Three sensors in the wrist half of a robot tool changer share one cable. The pocket where their leads are soldered needs a cover that also carries the cable's connector.

The pocket lies in the side of the body: 58 x 30 mm, 5 mm deep, with 4.5 mm corner radii. Take its centre as zero and x along its length. From x = -29 to 19.5 the floor is 0.8 mm deeper and holds a 1 mm rubber gasket. M3 threads are at (0, 0), (22, 9) and (22, -9).

The M12 connector sits at (-17, 0), over a well 18 mm deep. It screws in from outside with an M16 x 1.5 thread, and has a 21 mm flange with an O-ring beneath.

Nothing should stand out of the body's side except the connector. It works round welding robots at -35 to 80 °C. We need 300 covers a year.

The connector's thread decides the thickness. At the pocket's full 5 mm, M16 x 1.5 gets 5 / 1.5 = 3.3 turns; a 2 mm sheet would give little more than one. So the cover is milled from aluminium 6061-T6 and anodised, and it ends flush with the body.

It measures 57.6 x 29.6 mm, which leaves 0.2 mm all round in the pocket.

The underside is flat. At one end it rests on bare metal, and over the deeper floor it presses the gasket from 1 to 0.8 mm. The metal sets the squeeze only at that end; the middle screw must be tightened gently.

The three screw holes follow the body's threads. Their counterbores are 3.3 mm deep, so 3 mm high M3 heads stay below the surface, with 1.7 mm of aluminium under them. The middle screw is 17 mm from the connector's centre, and its 6 mm counterbore clears the 21 mm flange by 3.5 mm.

The model, in FreeCAD:

```python
"""Sensor cover.

The places listed below are measured from the body's own zero, along its y and z.
on_sensor_cover() turns them into x and y from the pocket's centre; the outer face is at z = 0.
"""

import FreeCAD as App
import Part
from FreeCAD import Vector

M16_D, M16_DEPTH = 16, 13
COVER_X, COVER_Y = -13, -29
COVER_LENGTH, COVER_WIDTH, COVER_CORNER, COVER_DEPTH = 58, 30, 4.5, 5
SENSOR_SCREWS, SENSOR_SOCKET = [(-13, -29), (9, -20), (9, -38)], (-30, -29)
M3_HEAD = (6, 3.3)
CLEAR = {2.5: 2.7, 3: 3.4, 4: 4.5, 5: 5.5, 6: 6.6}
LID_GAP = 0.4


def counterbore(point, d, depth):
    return Part.makeCylinder(d / 2, depth, point, Vector(0, 0, -1))


def slab(length, width, corner, depth, gap=0):
    length, width = length - gap, width - gap
    box = Part.makeBox(length, width, depth, Vector(-length / 2, -width / 2, -depth))
    upright = [e for e in box.Edges if e.BoundBox.ZLength > depth / 2]
    return box.makeFillet(corner - gap / 2, upright)


def on_sensor_cover(points):
    return [Vector(y - COVER_X, COVER_Y - z, 0) for y, z in points]


cuts = []
for point in on_sensor_cover(SENSOR_SCREWS):
    cuts.append(counterbore(point, *M3_HEAD))
    cuts.append(counterbore(point, CLEAR[3], COVER_DEPTH))
for point in on_sensor_cover([SENSOR_SOCKET]):
    cuts.append(counterbore(point, M16_D, M16_DEPTH))

part = slab(COVER_LENGTH, COVER_WIDTH, COVER_CORNER, COVER_DEPTH, LID_GAP)
for tool in cuts:
    part = part.cut(tool)

result = part.removeSplitter()
Part.show(result)
```
